- Part: the main body of a drone's detachable left wing. x is out from the centre plane, y aft, z up, in mm.
- Lift: 37 N at x 300 in a 3 g turn.
- Root rib: bonded, x 95 to 110, back to y 356; chord from (y 220, z 76) to (430, 60).
- Tubes: 12 diameter at y 280, z 79 to x 315.5, then 10 diameter to x 523.6; 8 diameter at y 343, z 74 to the nacelle.
- Rotor nacelle: 34 wide at x 203, full height to y 264; its tail reaches y 350.5.
- Aileron: hinge line from (x 300, y 381) to (560, 366), three hinge leaves 12 × 11 × 1 at 28, 136 and 244 along it. Its 8 mm servo sits 50 ahead, 46 from the line's inboard end.
- Underside: a separate 4 mm cover.
- Tip light: ahead of y 295, outboard of x 565.5.
- Leads: from a 28 × 8 plug in the root rib, its middle at y 254, z 77.5, to the nacelle, the aileron servo and the tip light.
- Tip no further out than x 675.
- Must survive knocks; 2,000 a year.

The tubes carry the bending, so the body only has to hold the shape, stay light and survive knocks. Steam-moulded foam at 30 g/l does that.

The chord tapers from 210 mm at the root to 154 mm at x 566. Its angle falls from 4.4° to 1.1°, so the root should stall before the ailerons do. The tip ends at x 600.

Everything inside but the hinge slits opens downward, because the mould must draw and the cover closes it afterwards. That holds for the tube grooves, the nacelle's bed, the lead channels and five bays that save mass. Above the bays 5 mm of upper skin remains, and foam between them joins front to rear. The underside is recessed by 4 mm so the cover lies flush.

The hinge slits are 12.4 mm wide and reach 11.3 mm ahead of the hinge line. They run across the draw, so slides form them. The aileron's notch starts 0.7 mm ahead of the hinge line.

The model, in build123d:

```python
"""Wing left."""

import cmath
import math
from functools import cache
from build123d import *

GATE_ROOM = 0.6
WING_ROOT, WING_OUT = (95, 220, 76, 430, 60, 1), (566, 243, 76.5, 397, 73.5, 1)
WING_TIP = [WING_OUT, (578, 244, 76.5, 397, 74.5, 0.95), (588, 247, 76.8, 399, 77.5, 0.8), (595, 255, 77.5, 402, 81.5, 0.58), (599, 270, 79, 404, 84, 0.36), (600, 282, 80, 405, 84.5, 0.25)]
WING_THICK, WING_CAMBER = 0.107, 0.033
FOAM_EDGE = 3.2  # trailing edges
WING_JOINT = WING_ROOT[0]
RIB_DEPTH = 15
RIB_END = 356
MAIN_SPAR, REAR_SPAR = (280, 79), (343, 74)  # y, z
MAIN_SPAR_D = 10
MAIN_SPAR_LENGTH = 520
REAR_SPAR_D = 8
SPAR_END_ROOM = 3.6
SLEEVE_D = 12
SLEEVE_LENGTH = 220
OUTER_SPAR_FROM = MAIN_SPAR_LENGTH / 2 + SPAR_END_ROOM
OUTER_SPAR_LENGTH = 260
COVER_THICK, WING_SKIN = 4, 5
COVER_FROM_NOSE, COVER_REAR = 18, (362, 352)
WING_BAYS, LEAD_GROOVE = [(131, 180), (231, 300), (362, 440), (446, 524), (530, 560)], (290, 294)
LENS_END, LIGHT_AT = 295, (275, 79.8)
AILERON, AILERON_HORN, AILERON_HINGES, AILERON_SERVO_SINK = [(300, 381), (560, 366)], 46, (28, 136, 244), 0
TILT_AT = (203, 149, 79)
NACELLE_HALF = 17
NACELLE_ROOT = 115
NACELLE_TAIL = 7.3
NACELLE_END = (-10.8, 0.8)
SERVO_LENGTH = 22.8
SERVO_NOSE = 6.1
SLIM_SERVO_WIDTH = 8
HINGE_GAP, HINGE_BEVEL = 0.7, 24
HINGE_WIDTH = 12
HINGE_LEAF = 11
HINGE_THICK = 1
HINGE_PAD = 3.3  # foam on each face of a moving leaf; where the surface is thin it stands a little proud
ARM_LENGTH, HORN_HEIGHT, HORN_THICK, ROD_LENGTH, ROD_D = 17, 13, 1.6, 53, 1.6
HORN_EYE, HORN_FOOT, HORN_CORNER, HORN_MIDDLE, HORN_GRIP = 3, (16, 18, 1), 3, 10.5, 6  # the eye lies behind the hinge, the middle of foot and back plate behind the eye; foam between the two
ROD_BEND = 1.6
HORN_ASIDE = ROD_BEND + ROD_D / 2 + HORN_THICK / 2  # the horn stands beside the arm's plane by the rod's bend
BOSS = 4.8


def slope(degrees):
    return math.tan(math.radians(degrees))


def block(x0, x1, y0, y1, z0, z1):
    return Solid.make_box(abs(x1 - x0), abs(y1 - y0), abs(z1 - z0), Plane((min(x0, x1), min(y0, y1), min(z0, z1))))


def pin(start, end, d, draft=0.0):
    """A round boss or hole, d across at its start, that narrows toward its end by the draft."""
    way = Vector(end) - Vector(start)
    place = Plane(start, z_dir=way)
    if draft:
        return Solid.make_cone(d / 2, d / 2 - way.length * slope(draft), way.length, place)
    return Solid.make_cylinder(d / 2, way.length, place)


def outline(points, radius=0.0):
    """A flat face through corners (u, v) or (u, v, radius)."""
    with BuildSketch() as sketch:
        Polygon(*[p[:2] for p in points], align=None)
        for p in points:
            if r := p[2] if len(p) > 2 else radius:
                fillet(sketch.vertices().sort_by_distance((*p[:2], 0))[0], r)
    face = sketch.sketch.face()
    return face if face.normal_at().Z > 0 else -face


def rounded(u0, u1, v0, v1, radius=0.0):
    return outline([(u0, v0), (u1, v0), (u1, v1), (u0, v1)], radius)


def grown(face, by):
    return Face(face.outer_wire().offset_2d(by, kind=Kind.INTERSECTION)) if by else face


def prism(face, plane, start, end, draft=0.0):
    """The face carried along the plane's normal from start to end; its sides lean in by the draft."""
    if not draft:
        return Solid.extrude(plane.offset(start) * face, plane.z_dir * (end - start))
    solid = Solid.extrude_taper(face, (0, 0, abs(end - start)), draft)
    return plane.offset(start) * (solid if end > start else solid.mirror(Plane.XY))


def even(rows, count):
    """Rows at even steps, on curves that pass through the given ones and never overshoot them."""
    steps = [math.hypot(b[0] - a[0], max(abs(v - u) for u, v in zip(a[1:5], b[1:5]))) for a, b in zip(rows, rows[1:])]
    rates = [[(v - u) / h for u, v in zip(a, b)] for a, b, h in zip(rows, rows[1:], steps)]
    slopes = [rates[0], *([2 * p * q / (p + q) if p * q > 0 else 0 for p, q in zip(a, b)] for a, b in zip(rates, rates[1:])), rates[-1]]
    out = []
    for i in range(count):
        s, k = i * sum(steps) / (count - 1), 0
        while k < len(steps) - 1 and s > steps[k]:
            s, k = s - steps[k], k + 1
        t, h = s / steps[k], steps[k]
        out.append([(1 + 2 * t) * (1 - t) ** 2 * a + t * (1 - t) ** 2 * h * p + t * t * (3 - 2 * t) * b + t * t * (t - 1) * h * q
                    for a, b, p, q in zip(rows[k], rows[k + 1], slopes[k], slopes[k + 1])])
    return out


def foil_height(row, s, up, thick=WING_THICK, camber=WING_CAMBER):
    """Height of the upper (1) or lower (-1) skin at the share s of the chord: a four-digit section with a blunt edge."""
    _, nose_y, nose_z, tail_y, tail_z, share = row[:6]
    chord = (tail_y - nose_y) * share
    mean = camber * ((0.8 * s - s * s) / 0.16 if s < 0.4 else (0.2 + 0.8 * s - s * s) / 0.36)
    half = 5 * thick * (0.2969 * s ** 0.5 - 0.126 * s - 0.3516 * s ** 2 + 0.2843 * s ** 3 - 0.1036 * s ** 4)
    swell = row[6] * 1.9 * s ** 0.5 * (1 - s * s) if len(row) > 6 and up < 0 else 0
    return nose_z + (tail_z - nose_z) * s + chord * mean + up * (chord * half + FOAM_EDGE / 2 * s ** 0.5 + swell)


def foil_points(row, end=None, **shape):
    """(y, z) from the trailing edge, or from y = end, over the top, round the nose and back underneath."""
    reach = (end - row[1]) / (row[3] - row[1]) if end else 1
    shares = [(reach * (k / 12) ** 2, 1 if k < 0 else -1) for k in range(-12, 13)]
    return [(row[1] + s * (row[3] - row[1]), foil_height(row, s, up, **shape)) for s, up in shares]


def closed(x, points):
    curve = Edge.make_spline([Vector(x, *p) for p in points], parameters=list(range(len(points))))
    return Wire([curve, Edge.make_line(curve @ 1, curve @ 0)])


def foil(row, **shape):
    return closed(row[0], foil_points(row, **shape))


def between(root, out, x):
    return tuple(a + (b - a) * (x - root[0]) / (out[0] - root[0]) for a, b in zip(root, out))


def wing_row(x):
    return between(WING_ROOT, WING_OUT, x)


def wing_height(x, y, up):
    row = wing_row(x)
    return foil_height(row, (y - row[1]) / (row[3] - row[1]), up)


@cache
def wing_panel():
    return Solid.make_loft([foil(wing_row(WING_JOINT + 0.1)), foil(WING_OUT)], ruled=True)


@cache
def wing_tip():
    return Solid.make_loft([foil(r) for r in even(WING_TIP, 9)])


def horn_plan(play=0.0):
    wide, long = (size / 2 + play for size in HORN_FOOT[:2])
    return rounded(-wide, wide, -long, long, HORN_CORNER)


class Surface:
    """A control surface's hinge line and linkage. In its frame X lies on the hinge, Y points aft and the horn stands toward -Z."""

    def __init__(self, ends, height, up, horn, hinges, servo_sink):
        a, b = (Vector(x, y, (height(x, y, 1) + height(x, y, -1)) / 2) for x, y in ends)
        self.length, self.out = (b - a).length, up
        along = (b - a).normalized() * up
        aft = Vector(0, 0, up).cross(along).normalized()
        self.frame = Plane(a, along, along.cross(aft)).location
        skin = lambda x, y, side: up * (height(*tuple(self.point(x, y))[:2], side) - self.point(x, y).Z)
        rise = sum(skin(hinges[1], 8, side) - skin(hinges[1], -8, side) for side in (1, -1)) / 32
        self.hinges, self.rise = [self.frame * Pos(up * x, 0, 0) for x in hinges], Rot(math.degrees(math.atan(rise)), 0, 0)
        foot = skin(horn + HORN_ASIDE, HORN_EYE + HORN_MIDDLE, -up)
        drop = foot - HORN_HEIGHT + servo_sink + ARM_LENGTH
        tilt = math.degrees(math.asin(drop / ROD_LENGTH))
        servo_y = HORN_EYE - ROD_LENGTH * math.cos(math.radians(tilt))
        self.horn = self.frame * Pos(up * (horn + HORN_ASIDE), HORN_EYE, foot)
        self.plate = self.horn * Pos(0, HORN_MIDDLE, HORN_FOOT[2] / 2 + HORN_GRIP)
        self.servo = self.frame * Plane((up * horn, servo_y, -servo_sink), (0, -1, 0), (up, 0, 0)).location
        self.arm = self.servo * Rot(0, 0, 90 * up)
        self.rod = self.frame * Pos(up * horn, servo_y, -servo_sink - ARM_LENGTH) * Rot(tilt, 0, 0) * Rot(0, 90 - 90 * up, 0)
        self.bed = self.frame * Pos(up * horn, servo_y, -servo_sink)
        self.links = complex(servo_y, -servo_sink), complex(HORN_EYE, foot - HORN_HEIGHT)

    def servo_range(self, span):
        """How far the servo turns for these angles of the surface."""
        servo, eye = self.links
        reach = [eye * cmath.rect(1, -math.radians(angle)) - servo for angle in span]
        return [round(math.degrees(math.acos((ARM_LENGTH ** 2 + abs(r) ** 2 - ROD_LENGTH ** 2) / (2 * ARM_LENGTH * abs(r))) - cmath.phase(r)) - 90, 1) for r in reach]

    def point(self, x, y):
        return (self.frame * Pos(self.out * x, y, 0)).position

    def span(self, face, margin):
        return self.frame * prism(face, Plane.YZ, -self.out * margin, self.out * (self.length + margin))

    def notch(self):
        return self.span(rounded(-HINGE_GAP, 80, -30, 30), 0.8)

    def blank(self):
        side = [(HINGE_GAP, 0.8), (HINGE_GAP + 20 * slope(HINGE_BEVEL), 20.8), (80, 20.8)]
        return self.span(outline([*((y, -z) for y, z in side), *side[::-1]]), 0)

    def leaves(self, way):
        """The fixed leaves (-1) lie level; the moving ones (1) follow the middle of the surface."""
        return [place * self.rise if way > 0 else place for place in self.hinges]

    def hinge_slits(self, way):
        """With foam on both faces of each leaf."""
        half = HINGE_WIDTH / 2 + 0.2
        return [place * block(-half, half, 0, way * (HINGE_LEAF + 0.3), -HINGE_THICK / 2, HINGE_THICK / 2) for place in self.leaves(way)]

    def hinge_pads(self):
        half, high = HINGE_WIDTH / 2 + 2, HINGE_THICK / 2 + HINGE_PAD
        return [place * prism(rounded(-half, half, 3, HINGE_LEAF + 2, 2), Plane.XY, -high, high) for place in self.leaves(1)]

    def knuckle_room(self):
        half = HINGE_WIDTH / 2 + 0.2
        return [Pos(place.position - self.frame.position) * self.frame * block(-half, half, -1.6, 1.6, -15, 15) for place in self.hinges]

    def horn_pad(self):
        """The foam that foot and back plate clamp between them."""
        return self.plate * prism(horn_plan(0.1), Plane.XY, 0, -HORN_GRIP)

    def horn_seat(self):
        return [self.plate * cut for cut in (prism(horn_plan(0.1), Plane.XY, 0, 10), prism(horn_plan(0.1), Plane.XY, -HORN_GRIP, -20), pin((0, 0, 1), (0, 0, -10), BOSS + 0.2))]

    def servo_pocket(self):
        top, x = SLIM_SERVO_WIDTH / 2, lambda *v: [self.out * u for u in v]
        low, high = (-20, top) if self.out > 0 else (-top, 20)
        return [self.bed * block(*x(-25.7, 3.5), -SERVO_NOSE - 0.1, SERVO_LENGTH - SERVO_NOSE + 0.1, low, high),
                self.bed * block(*x(-12.2, -10.3), -11, 21.6, low, high),
                self.bed * block(*x(-1.8, 1.8), -12, 12, -20, top)]


AILERON_LINE = Surface(AILERON, wing_height, 1, AILERON_HORN, AILERON_HINGES, AILERON_SERVO_SINK)


def wing_under(up, by):
    """All that lies below the upper (1) or lower (-1) skin shifted up by so much."""
    def wire(x):
        row = wing_row(x)
        points = [Vector(x, row[1] + s * (row[3] - row[1]), foil_height(row, s, up) + by) for s in (0.04, 0.08, 0.14, 0.22, 0.32, 0.45, 0.6, 0.8)]
        corners = [points[-1], Vector(x, points[-1].Y, 40), Vector(x, points[0].Y, 40), points[0]]
        return Wire([Edge.make_spline(points), *(Edge.make_line(a, b) for a, b in zip(corners, corners[1:]))])
    return Solid.make_loft([wire(WING_JOINT), wire(WING_OUT[0] + 5)], ruled=True)


def cover_plan(less=0.0):
    x0, x1 = WING_JOINT + RIB_DEPTH - 1 + 1.1 * bool(less), WING_OUT[0] - 0.5
    return grown(outline([(x0, wing_row(x0)[1] + COVER_FROM_NOSE), (x1, wing_row(x1)[1] + COVER_FROM_NOSE), (x1, COVER_REAR[1]), (x0, COVER_REAR[0])]), -less)


def nacelle_notch():
    x, y, _ = TILT_AT
    return block(x - NACELLE_HALF - 0.05, x + NACELLE_HALF + 0.05, 200, y + NACELLE_ROOT + 0.1, 40, 110)


def nacelle_bed():
    """The room for the nacelle's tail, open toward the wing's cover."""
    x, y, z = TILT_AT
    (end, top), *roof = [(y + u + 0.3, z + v) for u, v, _ in nacelle_tail()[3:]]
    side = outline([(y + NACELLE_ROOT, 50), (end, 50), (end, top, 4), *roof, (y + NACELLE_ROOT, roof[-1][1])])
    return prism(side, Plane.YZ, x - NACELLE_HALF - 0.05, x + NACELLE_HALF + 0.05)


def spar_groove(spar, d, to):
    y, z = spar
    return prism(outline([(y - d / 2, 50), (y + d / 2, 50), (y + d / 2, z + d / 2, d / 2 - 0.05), (y - d / 2, z + d / 2, d / 2 - 0.05)]), Plane.YZ, WING_JOINT, to)


def lens_corner(back=0.0):
    x = WING_OUT[0]
    return prism(outline([(x - 0.5, 200), (x + 50, 200), (x + 50, LENS_END - 3 - back), (x - 0.5, LENS_END - back)]), Plane.XY, 40, 110)


@cache
def make_wing_left():
    x, y, z = TILT_AT
    rib, spar_y, sleeve_end, spar_end = WING_JOINT + RIB_DEPTH, MAIN_SPAR[0], WING_JOINT + SLEEVE_LENGTH + 1, OUTER_SPAR_FROM + OUTER_SPAR_LENGTH + 1
    nose = lambda u: wing_row(u)[1] + COVER_FROM_NOSE + 6
    rear = lambda u: 354 - (u - rib) * 0.06
    bays = [[(a, nose(a) if a > spar_end else LEAD_GROOVE[0]), (b, nose(b) if a > spar_end else LEAD_GROOVE[0]), (b, rear(b)), (a, rear(a))] for a, b in WING_BAYS]
    with BuildPart() as wing:
        add([wing_panel(), wing_tip()])
        add([block(0, rib, 100, RIB_END + GATE_ROOM, 0, 120), nacelle_notch(), lens_corner(), AILERON_LINE.notch()], mode=Mode.SUBTRACT)
        add(wing_under(-1, COVER_THICK) & prism(cover_plan(), Plane.XY, 45, 100), mode=Mode.SUBTRACT)
        roof = wing_under(1, -WING_SKIN)
        add([roof & prism(outline(b, 5), Plane.XY, 45, 100) for b in bays], mode=Mode.SUBTRACT)
        add(roof & prism(outline([(rib - 1, nose(rib) - 3), (x, nose(x)), (x, spar_y - 10), (rib - 1, spar_y - 10)]), Plane.XY, 45, 100), mode=Mode.SUBTRACT)  # leads to the nacelle
        add(nacelle_bed(), mode=Mode.SUBTRACT)
        add([spar_groove(MAIN_SPAR, SLEEVE_D + 0.1, sleeve_end), spar_groove(MAIN_SPAR, MAIN_SPAR_D + 0.1, spar_end), spar_groove(REAR_SPAR, REAR_SPAR_D + 0.1, x)], mode=Mode.SUBTRACT)
        add([block(rib + 6, WING_BAYS[-1][0] + 6, *LEAD_GROOVE, 50, 81), block(rib + 6, rib + 16, spar_y - 12, LEAD_GROOVE[0] + 1, 50, 75),
             block(WING_BAYS[-1][1] - 6, WING_OUT[0] + 1, LIGHT_AT[0] - 2, LIGHT_AT[0] + 2, 50, 81)], mode=Mode.SUBTRACT)
        add([*AILERON_LINE.servo_pocket(), AILERON_LINE.bed * block(-50, -20, -3, 3, -20, 4), *AILERON_LINE.hinge_slits(-1), *AILERON_LINE.knuckle_room()], mode=Mode.SUBTRACT)
    return wing.part


NACELLE_SPARS = [(y - TILT_AT[1], z - TILT_AT[2]) for y, z in (MAIN_SPAR, REAR_SPAR)]


def nacelle_tail():
    """The part inside the wing. It grips both spars, which take the rotor's moment as a couple."""
    ((main, _), (rear, _)), (floor, roof) = NACELLE_SPARS, NACELLE_END
    return [(main + 9, -NACELLE_TAIL, 20), (rear - 6, floor, 20), (rear + 7.5, floor, 4.5), (rear + 7.5, roof, 4.5), (rear - 6, roof, 10), (main + 9, NACELLE_TAIL, 20)]


result = make_wing_left()
```
